A heavy-lift quadcopter needs an anticlockwise propeller, seen from above, that gives 33 N at about 6,800 rpm for no more than 0.8 N m, and 63 N at 9,500 rpm; each craft has two, so 800 a year plus many spares. Its neighbours turn on axes 430 and 482 mm away. It sits on a flat seat, 23 mm across, with nine ridges 0.5 mm high and 45° flanked, from 8.5 to 11.5 mm radius, round a 5.98 mm shank, and an M6 nut with a 14.2 mm flange, 9.1 mm high, holds it on a shaft that ends 23 mm above the seat.

A large disc needs less power for the same lift, and 381 mm still leaves 49 mm to the nearest neighbour's tips. Three blades are pitched at about 180 mm a turn over their outer half. They taper from 28 mm wide at 60 mm radius to about 10 mm at the tip, and from 4.2 mm thick at the hub to 1.3 mm.

Thin twisted blades and steady spares suit injection moulding, in glass-filled nylon for stiffness. The tail edge is 0.35 mm so that it fills. The hub has 0.7° of draft, and nine pockets core it out.

Notches under the hub fit the ridges with 0.05 mm of play over the crests and 0.1 mm to each side. The bore is reamed to 6 mm. The nut sits in a dish on 11 mm of hub, so two threads show.

Full thrust bends the blade roots to roughly 120 MPa unless centrifugal pull relieves them, so they need a proof spin.

The part in build123d (millimetres):

```python
"""Propeller CCW."""

import math
from build123d import *

LEAD_IN = 0.3
SERRATIONS, SERRATION_FROM, SERRATION_H, SERRATION_CREST = 9, 8.5, 0.5, 0.1  # sharp ridges that stand proud of the seat and key into the hub
PROP_D, BLADES, HUB_D, HUB_H, HUB_BORE, HUB_DRAFT, PARTING_Z = 381, 3, 24, 13, 6, 0.7, 6.5  # the bore is reamed
HUB_DISH, HUB_GRIP = 19, 11  # the nut's flange lies in a dish
POCKET_CIRCLE, POCKET_D, POCKET_DEPTH, NOTCH_PLAY = 15.2, 4.2, 8.5, 0.05  # a pocket between each two notches for the serrations
BLADE_TAIL, BLADE_CAMBER, TIP_CORNER, BLADE_STATIONS = 0.35, 0.035, 3.5, 24
BLADE_FORM = [(0, 0), (0.0125, 0.35), (0.05, 0.64), (0.14, 0.9), (0.3, 1), (0.5, 0.91), (0.75, 0.54), (1, 0)]
BLADE = [(8, 6.5, -6.5, 9.4, 3.6, 4.2), (16, 7.5, -8, 9.9, 3, 4.2), (28, 10, -12, 10.7, 1.6, 3.8), (42, 12, -15, 11.1, 0.7, 3.4),
         (60, 13, -15, 11.2, 1.1, 3), (80, 12.5, -13.5, 11.2, 2.6, 2.7), (110, 11.5, -11.5, 11.2, 5.2, 2.3), (150, 9, -8.5, 11.2, 7.8, 1.8),
         (192, 5.5, -5, 11.2, 9.6, 1.3)]
ON_FLOOR = (Align.CENTER, Align.CENTER, Align.MIN)


def outline(corners):
    """A face through corners (x, y, radius), each rounded to its radius."""
    points, turns = [Vector(x, y) for x, y, _ in corners], []
    for k, (_, _, radius) in enumerate(corners):
        here = points[k]
        back, ahead = (points[k - 1] - here).normalized(), (points[(k + 1) % len(points)] - here).normalized()
        half = math.acos(max(-1, back.dot(ahead))) / 2
        run = radius / math.tan(half)
        crown = here + (back + ahead).normalized() * (radius / math.sin(half) - radius) if radius else None
        turns.append((here + back * run, crown, here + ahead * run))
    edges = []
    for (start, crown, end), following in zip(turns, turns[1:] + turns[:1]):
        if crown is not None:
            edges.append(Edge.make_three_point_arc(start, crown, end))
        edges.append(Edge.make_line(end, following[0]))
    face = Face(Wire(edges))
    return face if face.normal_at().Z > 0 else -face


def profile(points):
    """A half section (radius, height) to revolve about z."""
    return Plane.XZ * outline([(*point, 0)[:3] for point in points])


def serration(start, end, play=0):
    """A ridge along x on z = 0, with flanks of 45 degrees."""
    crest, high = SERRATION_CREST / 2 + play, SERRATION_H + play
    with BuildPart() as ridge:
        with BuildSketch(Plane.YZ.offset(start)):
            Polygon((-crest - high, 0), (crest + high, 0), (crest, high), (-crest, high), align=None)
        extrude(amount=end - start)
    return ridge.part


def blade_rows():
    """The blade's table at even steps of radius, on curves that never overshoot it."""
    rates = [[(b - a) / (q[0] - p[0]) for a, b in zip(p, q)] for p, q in zip(BLADE, BLADE[1:])]
    slopes = [rates[0], *([2 * a * b / (a + b) if a * b > 0 else 0 for a, b in zip(p, q)] for p, q in zip(rates, rates[1:])), rates[-1]]
    rows = []
    for station in range(BLADE_STATIONS):
        radius = BLADE[0][0] + (BLADE[-1][0] - BLADE[0][0]) * station / (BLADE_STATIONS - 1)
        k = max(k for k in range(len(rates)) if BLADE[k][0] <= radius)
        step = BLADE[k + 1][0] - BLADE[k][0]
        t = (radius - BLADE[k][0]) / step
        rows.append([(1 + 2 * t) * (1 - t) ** 2 * a + t * (1 - t) ** 2 * step * p + t * t * (3 - 2 * t) * b + t * t * (t - 1) * step * q
                     for a, b, p, q in zip(BLADE[k], BLADE[k + 1], slopes[k], slopes[k + 1])])
    return rows


def camber_point(row, share, hand=1):
    """On the mean line, that share of the chord behind the leading edge."""
    radius, lead_y, trail_y, lead_z, trail_z, _ = row
    rise = 4 * BLADE_CAMBER * (lead_y - trail_y) * share * (1 - share)
    return Vector(radius, hand * (lead_y + (trail_y - lead_y) * share), lead_z + (trail_z - lead_z) * share + rise)


def aerofoil(row, hand):
    """One curve from the tail along the underside, round the nose and back over the top."""
    stations = [(-1, *station) for station in BLADE_FORM[:0:-1]] + [(1, *station) for station in BLADE_FORM]
    points = [camber_point(row, share, hand) + Vector(0, 0, side * (row[5] * full + BLADE_TAIL * share * (1 - full)) / 2) for side, share, full in stations]
    return Wire([Edge.make_spline(points, parameters=[side * math.sqrt(share) for side, share, _ in stations]), Edge.make_line(points[-1], points[0])])


hand = 1

lean, tip = math.tan(math.radians(HUB_DRAFT)), PROP_D / 2
rows = blade_rows()
with BuildPart() as blade:
    add(Solid.make_loft([aerofoil(row, hand) for row in rows]))
    lead, trail = hand * (rows[-1][1] + 0.2), hand * (rows[-1][2] - 0.2)
    extrude(outline([(0, 8 * trail, 0), (tip, trail, TIP_CORNER), (tip, lead, TIP_CORNER), (0, 8 * lead, 0)]), HUB_H, mode=Mode.INTERSECT)
with BuildPart() as prop:
    revolve(profile([(0, 0), (HUB_D / 2 - lean * PARTING_Z, 0), (HUB_D / 2, PARTING_Z), (HUB_D / 2 - lean * (HUB_H - PARTING_Z), HUB_H, 1), (0, HUB_H)]))
    with PolarLocations(0, BLADES):
        add(blade.part)
    revolve(profile([(0, HUB_GRIP), (HUB_DISH / 2, HUB_GRIP, 0.8), (HUB_DISH / 2 + LEAD_IN, HUB_H), (0, HUB_H)]), mode=Mode.SUBTRACT)
    Hole(HUB_BORE / 2)
    with PolarLocations(POCKET_CIRCLE / 2, SERRATIONS, 180 / SERRATIONS):
        Cone(POCKET_D / 2, POCKET_D / 2 - lean * POCKET_DEPTH, POCKET_DEPTH, align=ON_FLOOR, mode=Mode.SUBTRACT)
    with PolarLocations(0, SERRATIONS):
        add(serration(SERRATION_FROM - LEAD_IN, HUB_D / 2, NOTCH_PLAY), mode=Mode.SUBTRACT)

result = prop.part
```
